Needed: the toothed wheel that drives a rubber track from a hydraulic wheel motor.

- Track: steel bars at 72 mm pitch, with windows between them. The belt's inner face runs at 104 mm radius, and its pitch line lies 10.6 mm further out.
- Each window is 26 mm wide across the track and about 40 mm long at the inner face, narrowing outward. The belt's carcass ends at 122 mm radius.
- Guide horns stand 15 mm either side of the track's centre.
- Motor hub: 120 mm spigot, flat seat 10 mm inboard of the track's centre, eight M8 threads on a 142 mm circle.
- Torque: 600 N m in work, 685 N m at the peak, both ways.
- Sand and mud grind in the mesh all day.

Forty are wanted each year, and a worn one must be changeable without removing the motor.

The pitch radius of 114.6 mm and the 72 mm pitch give 2π × 114.6 / 72 = 10 teeth.

Wear decides the material, not strength. The peak pull is 685 / 0.1146 = 6.0 kN. Even on one tooth, 10.6 mm above a root 31 mm wide and 20 mm thick, that bends it with only about 20 MPa. So I use 450 HB wear plate and laser-cut the whole wheel, which needs no gear cutting.

At 20 mm thick it has 3 mm each side in the window. The teeth are 31 mm wide at the 104 mm rim, leaving over 4 mm front and back, and taper to 16 mm at 121 mm radius, with 5 mm corners to slip in and out.

The middle is a 120.3 mm bore over the spigot, with eight 9 mm holes. Each screw sees 685 / (0.071 × 8) = 1.2 kN, and undoing them frees the wheel once the track is off.

The part in OpenSCAD (millimetres):

```openscad
// Sprocket.

$fn = 360;

CLEAR_8 = 9;  // clearance hole
TEETH = 10;
WHEEL_R = 104;
TRAVEL_D = 120;
SPROCKET_T = 20;
SPROCKET_R = 121;
SPROCKET_PCD = 142;
SPROCKET_SCREWS = 8;
TIP_R = 5;

// One tooth on +x, its root sunk into the wheel so that only the tip corners show their rounding.
module tooth() {
    offset(r = TIP_R) offset(delta = -TIP_R)
        polygon([
            [WHEEL_R - 20, -18],
            [WHEEL_R - 6, -18],
            [SPROCKET_R, -8],
            [SPROCKET_R, 8],
            [WHEEL_R - 6, 18],
            [WHEEL_R - 20, 18]
        ]);
}

// Holes of diameter d, evenly spaced on a pitch circle.
module ring_holes(d, pcd, count) {
    for (k = [0 : count - 1])
        rotate(360 * k / count)
            translate([pcd / 2, 0])
                circle(d = d);
}

module sprocket() {
    linear_extrude(height = SPROCKET_T)
        difference() {
            union() {
                circle(r = WHEEL_R);
                for (k = [0 : TEETH - 1])
                    rotate(360 * k / TEETH)
                        tooth();
            }
            circle(d = TRAVEL_D + 0.3);
            ring_holes(CLEAR_8, SPROCKET_PCD, SPROCKET_SCREWS);
        }
}

sprocket();
```
